Please design the piece that closes a small twin-motor gearbox from above; 10,000 a year. Datum: top of the deck plate, centreline, y rearward from the middle axle.

- Two motors lie on saddles at y 21 and 33. Their axes are at x ±8.55, z -6.9. The cans are 20.1 mm round, 15.1 mm across upright flats, from y 16 to 41. It must keep them down and stop them sliding back.
- Behind each can are a boss 10 mm across and 2 mm long, and terminals 6.6 mm above and below the axis.
- Four bosses end at z +5.0, at x ±21.5, y 9.5 and 36.5, with holes for 2.5 mm screws.
- Gears turn up to z +4.5 between y -11.4 and 11.4.
- A circuit board lies at z +10, on posts 5.4 mm across at x ±27, y ±23. Nuts 5 mm across flats hang to +7.5, and their screws to +7.4, at x ±15.2, y -12.8 and at x -2.5 and 4.5, y 42. Solder joints hang between y 14 and 34.5.
- Four 1.3 mm leads run lengthwise at x -8.5. A tug must not reach the terminals.

The loads are small, so a 1.5 mm ABS plate is enough, moulded with everything below it in the core. It sits on the four bosses, 0.5 mm above the gears, and covers them from y -12, so the leads cannot fall into the teeth.

Two cross ribs stand over the saddles. Their arches follow the 20.1 mm cans, so each motor is held directly above its support. A motor that lifts still bends the plate between the screws, but with these small loads only slightly.

Three hooks reach down behind the cans with 0.2 mm of play. They are 3, 8 and 3 mm wide and stay clear of the terminals and rear bosses.

On top, pairs of ribs 2 mm high leave a channel 5.0 mm wide. Four leads need 5.2 mm, so they are pinched by 0.2 mm and take a tug there. The ribs stop between y 14 and 34.5 to leave the solder joints free. Their tops, at z +8.5, are higher than the nuts' ends, but pass beside the nuts with 1.0 mm to spare.

The model, in CadQuery:

```python
"""Gear cover. Holds the motors on their saddles, hooks behind them and keeps their leads off the gears.
z is measured from the floor here: the brief's datum, the top of the deck plate, lies at z 38.9 (FRAME_TOP)."""

from math import radians, tan
import cadquery as cq

WALL = 2.0
DRAFT = 0.6
SLOPE = tan(radians(DRAFT))
FLOAT = 0.2  # play between the cans and the hooks
SCREW_HOLE_D = 2.7
WHEEL_R = 17.5
AXLE_Z = WHEEL_R
MODULE = 0.5
PINION_TEETH = 14
WHEEL_TEETH = 44
PIN_Z = AXLE_Z + MODULE * (PINION_TEETH + WHEEL_TEETH) / 2
MOTOR_D = 20.1
MOTOR_L = 25.0
MOTOR_X = 8.55
MOTOR_Y = 16.0  # the can's front
FRAME_TOP = 38.9
FRAME_REAR = MOTOR_Y + MOTOR_L
INNER_X = 17.2  # middle of the gearbox's wall beside a motor
BAY_Z = 20.0  # height at which those walls are thickest
BAY_HALF = INNER_X - WALL / 2 - (BAY_Z - AXLE_Z) * SLOPE
BAY_FRONT = -12.0
SADDLE_Y = (21.0, 33.0)
COVER_Z = 43.9
COVER_T = 1.5
COVER_SCREW_X = 21.5
COVER_SCREW_Y = (9.5, 36.5)
COVER_HALF = 24.0
COVER_FRONT = BAY_FRONT
COVER_RIB_T = 1.2
HOOKS = ((-14.0, 3.0), (0.0, 8.0), (14.0, 3.0))  # behind the motors' end caps: x, width
HOOK_FOOT = 35.5
CHANNEL_X = -8.5  # two ribs pinch the four motor leads by 0.2 and take a pull off the motors' terminals
CHANNEL_HALF = 2.5
CHANNEL_H = 2.0
CHANNEL_Y = ((-9.0, 14.0), (34.5, 39.0))  # they leave the chip's solder joints free
SIDES = (-1, 1)
COVER_SCREWS = [(side * COVER_SCREW_X, y) for side in SIDES for y in COVER_SCREW_Y]


def drafted_block(x, y, wide, narrow):
    """Block over the spans x and y at the height wide, drafted toward the height narrow."""
    less = abs(narrow - wide) * SLOPE
    return (
        cq.Workplane("XY", origin=(sum(x) / 2, sum(y) / 2, wide))
        .rect(x[1] - x[0], y[1] - y[0])
        .workplane(offset=narrow - wide)
        .rect(x[1] - x[0] - 2 * less, y[1] - y[0] - 2 * less)
        .loft(ruled=True)
    )


hook, top = FRAME_REAR + FLOAT, COVER_Z + COVER_T
rear = hook + COVER_RIB_T + 0.3
cover = (
    cq.Workplane("XY", origin=(0, COVER_FRONT, COVER_Z))
    .box(2 * COVER_HALF, rear - COVER_FRONT, COVER_T, centered=(True, False, False))
    .edges("|Z")
    .fillet(1.0)
    .faces(">Z")
    .workplane(origin=(0, 0, 0))
    .pushPoints(COVER_SCREWS)
    .hole(SCREW_HOLE_D)
)
for y in SADDLE_Y:
    cover = cover.union(
        drafted_block((-BAY_HALF, BAY_HALF), (y - COVER_RIB_T / 2, y + COVER_RIB_T / 2), COVER_Z, FRAME_TOP + 0.5)
    )
for side in SIDES:
    motor = cq.Workplane("XZ", origin=(side * MOTOR_X, MOTOR_Y, PIN_Z)).circle(MOTOR_D / 2).extrude(-MOTOR_L)
    cover = cover.cut(motor)
for x, width in HOOKS:
    cover = cover.union(drafted_block((x - width / 2, x + width / 2), (hook, rear - 0.1), COVER_Z, HOOK_FOOT))
for start, stop in CHANNEL_Y:
    ribs = (
        cq.Workplane("XY", origin=(CHANNEL_X, (start + stop) / 2, top))
        .pushPoints([(side * (CHANNEL_HALF + 0.5), 0) for side in SIDES])
        .rect(1.0, stop - start)
        .extrude(CHANNEL_H)
    )
    cover = cover.union(ribs)

result = cover
```
